A servo motor's coils are wound by needle straight onto the stator's teeth. Something must keep the wire off the iron in each slot.

- Slot: twelve at 30° pitch, between parallel teeth 5.4 mm wide. Shoe corners lie 24.3 mm from the axis and the slot's bottom, two flats square to the neighbouring teeth, 36 mm, both measured along the tooth; corner radius 0.8 mm.
- Mouth: 2.4 mm wide at 23.9 mm from the axis. A 2 mm needle must pass.
- Iron length: 65 mm, give or take 0.25 mm from stack to stack. End formers leave 1.1 mm of room beyond each end of it.
- Ends of the iron: over the last 2.5 mm the slots are 1 mm wider on each wall. Skirts on the formers reach 2.4 mm into them, round the lining.
- A wedge closes the mouth later and needs something to lie on.
- 330 V from an inverter; winding up to 155 °C.
- Every tenth of a millimetre taken from the slot costs copper.
- The maker can fold film only hot, which is costly, and extrudes no wall under 0.5 mm.
- 120,000 a year.

At 120,000 a year, a profile cut to length needs one tool and no folding. PPSU stands the winding's 155 °C.

The wall is 0.5 mm, the thinnest allowed, because the copper needs the rest. With 0.05 mm of play to the iron, the lining takes 0.55 mm from each side of the slot. The outside corners are 0.75 mm in radius, so they follow the slot's own 0.8 mm.

The section runs along both flanks and the bottom, then turns in under the shoes as two flaps. These end at the shoes' tips, so the needle still has about 2.3 mm to pass. They also insulate the underside of the shoes and give the wedge a ledge.

The length is 66.8 ± 0.1 mm. The liner stands 0.9 mm out of the iron at each end and runs 2.4 mm inside the former's skirt, which makes the path from wire to iron 3.3 mm. On a stack of 65 mm it keeps 0.2 mm free under each former.

The shortest stack sets this length. At 64.75 mm the formers leave only 66.95 mm, so a liner of 67 mm would be 0.05 mm too long and hold a former off the iron. The longest liner, 66.9 mm, goes in with 0.05 mm to spare. Against 67 mm, this takes 0.1 mm off the path at each end.

The model, in FreeCAD:

```python
"""Slot liner. Along the slot's walls, with a flap out to the tip of each shoe."""

import math
import FreeCAD as App
import Part
from FreeCAD import Vector

SHEET_T = 0.5
SHEETS = 120  # one more or less brings a stack within 0.25 of its length
STACK_L = SHEETS * SHEET_T
TEETH = 12
TOOTH_W, SHOE_X, SLOT_X = 5.4, 24.3, 36  # the flank runs from shoe to slot bottom; 1.7 T in the tooth
SLOT_OPENING, SHOE_TIP, SLOT_CORNER_R = 2.4, 23.9, 0.8
REGISTER_SHEETS = 5
REGISTER_L = REGISTER_SHEETS * SHEET_T
IRON_L = STACK_L + 2 * REGISTER_L
LINER_T, LINER_PLAY, LINER_OUT = 0.5, 0.05, 0.9  # an extruded profile; it stands out of the iron at each end
LINER_L = IRON_L + 2 * LINER_OUT  # cut to 0.1 either way; fits between the formers on the shortest stack
LINING = LINER_T + LINER_PLAY


def polar(r, angle):
    return r * math.cos(math.radians(angle)), r * math.sin(math.radians(angle))


def turned(x, y, angle):
    c, s = polar(1, angle)
    return x * c - y * s, x * s + y * c


HALF_PITCH = 180 / TEETH


def slot_wall():
    """Corners of a slot that lies along +x, from one shoe's tip round to the other."""
    side = [(SHOE_TIP, -SLOT_OPENING / 2), turned(SHOE_X, TOOTH_W / 2, -HALF_PITCH), turned(SLOT_X, TOOTH_W / 2, -HALF_PITCH)]
    return side + [(SLOT_X / math.cos(math.radians(HALF_PITCH)), 0)] + [(x, -y) for x, y in reversed(side)]


def inside_of(points, distance):
    """A line of corners, set off to its left."""
    points = [Vector(x, y, 0) for x, y in points]
    normals = [Vector(0, 0, 1).cross(b - a).normalize() for a, b in zip(points, points[1:])]
    mitres = [normals[0], *((a + b) * (1 / (1 + a.dot(b))) for a, b in zip(normals, normals[1:])), normals[-1]]
    return [p + m * distance for p, m in zip(points, mitres)]


def fillet_polyline(points, radius):
    """Edges of a line of corners, each corner between its ends rounded."""
    edges = []
    start = points[0]
    for before, corner, after in zip(points, points[1:], points[2:]):
        a = (corner - before).normalize()
        b = (after - corner).normalize()
        half_turn = a.getAngle(b) / 2
        setback = radius * math.tan(half_turn)
        arc_start, arc_end = corner - a * setback, corner + b * setback
        arc_middle = corner + (b - a).normalize() * (radius / math.cos(half_turn) - radius)
        edges.append(Part.LineSegment(start, arc_start).toShape())
        edges.append(Part.Arc(arc_start, arc_middle, arc_end).toShape())
        start = arc_end
    edges.append(Part.LineSegment(start, points[-1]).toShape())
    return edges


outside, inside = inside_of(slot_wall(), LINER_PLAY), inside_of(slot_wall(), LINING)
edges = fillet_polyline(outside, SLOT_CORNER_R - LINER_PLAY)
edges.append(Part.LineSegment(outside[-1], inside[-1]).toShape())
edges += fillet_polyline(inside[::-1], SLOT_CORNER_R - LINING)
edges.append(Part.LineSegment(inside[0], outside[0]).toShape())
profile = Part.Face(Part.Wire(edges))
liner = profile.extrude(Vector(0, 0, LINER_L))

result = liner
Part.show(result)
```
